Design the arm that carries one motor of a 6-inch quadcopter. One pattern must serve all four corners, turned over where needed.

Datum: frame centre, x right, y forward, front right corner. The motor axis is at (99.2, 79.7), with four M3 screws on a 16 mm circle and a 6 mm shaft clip below its face.

The root lies between two flat plates held 5 mm apart, which end 86 mm from the motor axis. An M3 screw passes at (27, 20) and a standoff's M3 screw at (20.2, 36.5); at the rear corners that second screw is at (20.2, 31), mirrored. The root locates on a central key whose faces lie 3.15 mm from both centre lines.

M3 stack screws stand at (10, 10) or (15.25, 15.25) and must stay in place while the arm is withdrawn outward.

The motor lifts 18 N. Crashes are frequent, so arms are spares. Stiffness comes before cost: the sheet is T700 carbon-epoxy with 0/90 plies, 0 along the arm, 50 GPa and 600 MPa in bending. 6,000 a year.

The plates fix the thickness at 5 mm, so width has to carry the load. At the plates' edge the arm is 17.2 mm wide: 18 × 86 / (17.2 × 5² / 6) = 22 MPa, against 600 MPa for the carbon-epoxy sheet. It tapers to 13.8 mm near the motor, where the moment is small, then widens to a 23.2 mm pad round the screw circle.

Carbon-epoxy sheet routes without dies, with its dust drawn off, and bends about 0.5 mm at the tip under full thrust. Phenolic sheet is cheaper and, at roughly 100 MPa, would bear the load, but it is too flexible: about 3.4 mm. With 40 g of motor and propeller at its tip, such an arm swings at about 55 Hz, where the flight controller is at work.

The root has a 3.4 mm slot, open along the diagonal, so it slides off the stack screws. Two faces beside the slot butt on the key with 0.05 mm of play. Three 3.1 mm holes cover the common screw and both standoff positions. They are chamfered on both faces, since either may lie downward. The centre hole is 6.7 mm, for the clip.

The part in FreeCAD (millimetres):

```python
"""Arm. One arm fits all four corners: it has a hole for the front standoff's screw and one for the rear's.
With its two screws out, its forked root slides off the stack screws and the boards stay in place.
The origin is on the motor axis, on the lower face of the front right arm; x runs outward along the arm, 35.8 degrees from the frame's x toward the nose."""

import math
import FreeCAD as App
import Part
from FreeCAD import Vector

WHEELBASE = 254.5
DIAGONAL_ANGLE = 38.8
MOTOR_X = WHEELBASE / 2 * math.cos(math.radians(DIAGONAL_ANGLE))
MOTOR_Y = WHEELBASE / 2 * math.sin(math.radians(DIAGONAL_ANGLE))
MOTOR_CIRCLE = 16  # standard 16 x 16 motor face: four M3 on a 16 mm circle
MOTOR_CLIP_D = 6.7
ARM_T = 5
M3_CLEAR = 3.2
ROOT_HOLE = 3.1  # close holes for the screws that hold the root
PRESS_NUT_HOLE = 4.2  # no hole of this part: it and DOWEL_SEAT only bound the search for screw holes
LEAD_IN = 0.3
OUTER_R, INNER_R = 0.8, 1.5  # corners of routed outlines
FRONT_POST = (20.2, 36.5)
REAR_POST = (20.2, -31)
ROOT_SCREW = (27, 20)
STACK_LARGE = 30.5
ARM_ANGLE = 35.8
PAD_HALF, PAD_NOTCH_HALF = 11.6, 10
PAD_EDGE = [(-16, 6.9, 10), (-10.6, PAD_HALF), (-3.8, PAD_HALF), (-2.6, PAD_NOTCH_HALF), (2.6, PAD_NOTCH_HALF), (3.8, PAD_HALF)]
PAD_POINT = [(15.7, PAD_HALF), (21.8, 6.3), (11.5, -PAD_HALF)]
PAD_SLOT, PAD_SLOT_W = ((9.3, -1.1), (12.6, 4.7)), 3.3
ROOT_HALF = 8.6
ROOT_EAR = [(-87, -ROOT_HALF, 4), (-90.3, -11.4, 4), (-95, -12)]
ROOT_NECK = (-84, ROOT_HALF)
ROOT_SEAT = 3.2
ROOT_FLANK = 12
DOWEL_SEAT = 2.98
ROOT_SLOT_W = 3.4  # open along the diagonal, round the stack screws of both squares
ROOT_SLOT = [(corner + ROOT_SLOT_W / math.sqrt(2), corner) for corner in (ROOT_SEAT, STACK_LARGE / 2)]
ROOT_OUTLINE = [(20, 12), (ROOT_FLANK, ROOT_SEAT), *ROOT_SLOT, *((y, x) for x, y in reversed(ROOT_SLOT)), (ROOT_SEAT, ROOT_FLANK),
                (11, 19), (16, 28), (16, 38), (18.5, 40.6), (23.5, 40.6)]  # in frame axes


def corners(points, convex, concave):
    """An outline anticlockwise, as (x, y, corner radius)."""
    if sum(a[0] * b[1] - b[0] * a[1] for a, b in zip(points, [*points[1:], points[0]])) < 0:
        points = points[::-1]
    out = []
    for a, b, c in zip([points[-1], *points], points, [*points[1:], points[0]]):
        turn = (b[0] - a[0]) * (c[1] - b[1]) - (b[1] - a[1]) * (c[0] - b[0])
        out.append((b[0], b[1], b[2] if len(b) > 2 else convex if turn > 0 else concave))
    return out


def outline(points, convex, concave):
    """The face inside an outline, with its corners rounded."""
    rows = corners(points, convex, concave)
    arcs = []
    for before, (x, y, radius), after in zip([rows[-1], *rows], rows, [*rows[1:], rows[0]]):
        corner = Vector(x, y, 0)
        back = (Vector(before[0], before[1], 0) - corner).normalize()
        ahead = (Vector(after[0], after[1], 0) - corner).normalize()
        half = back.getAngle(ahead) / 2
        reach = radius / math.tan(half)
        middle = corner + (back + ahead).normalize() * (radius / math.sin(half) - radius)
        arcs.append((corner + back * reach, middle, corner + ahead * reach))
    edges = []
    for arc, following in zip(arcs, [*arcs[1:], arcs[0]]):
        edges.append(Part.Arc(*arc).toShape())
        edges.append(Part.LineSegment(arc[2], following[0]).toShape())
    return Part.Face(Part.Wire(edges))


def routed(points):
    return outline(points, OUTER_R, INNER_R)


def to_arm(x, y):
    """A place in the frame, in the axes of the front right arm."""
    place = App.Rotation(Vector(0, 0, 1), -ARM_ANGLE).multVec(Vector(x - MOTOR_X, y - MOTOR_Y, 0))
    return place.x, place.y


def slot(start, end, width):
    """The face of a round-ended slot between two centres."""
    a, b = Vector(*start, 0), Vector(*end, 0)
    along = (b - a).normalize() * (width / 2)
    side = Vector(-along.y, along.x, 0)
    return Part.Face(Part.Wire([
        Part.LineSegment(a + side, b + side).toShape(),
        Part.Arc(b + side, b + along, b - side).toShape(),
        Part.LineSegment(b - side, a - side).toShape(),
        Part.Arc(a - side, a - along, a + side).toShape(),
    ]))


def screw_hole_edges(part):
    """Both rims of each hole for an M3 screw."""
    return [e for e in part.Edges if isinstance(e.Curve, Part.Circle) and e.isClosed()
            and DOWEL_SEAT - 0.1 < 2 * e.Curve.Radius < PRESS_NUT_HOLE + 0.1]


shape = [ROOT_NECK, *PAD_EDGE, *PAD_POINT, *((p[0], -p[1], *p[2:]) for p in reversed(PAD_EDGE)), *ROOT_EAR, *(to_arm(*p) for p in ROOT_OUTLINE)]
root_holes = [ROOT_SCREW, FRONT_POST, (REAR_POST[0], -REAR_POST[1])]

arm = routed(shape).extrude(Vector(0, 0, ARM_T))
holes = [Part.makeCylinder(MOTOR_CLIP_D / 2, ARM_T)]
for angle in (45, 135, 225, 315):
    a = math.radians(angle)
    holes.append(Part.makeCylinder(M3_CLEAR / 2, ARM_T, Vector(MOTOR_CIRCLE / 2 * math.cos(a), MOTOR_CIRCLE / 2 * math.sin(a), 0)))
holes.append(slot(*PAD_SLOT, PAD_SLOT_W).extrude(Vector(0, 0, ARM_T)))
for p in root_holes:
    holes.append(Part.makeCylinder(ROOT_HOLE / 2, ARM_T, Vector(*to_arm(*p), 0)))
arm = arm.cut(holes)
arm = arm.makeChamfer(LEAD_IN, screw_hole_edges(arm))

result = arm
Part.show(result)
```
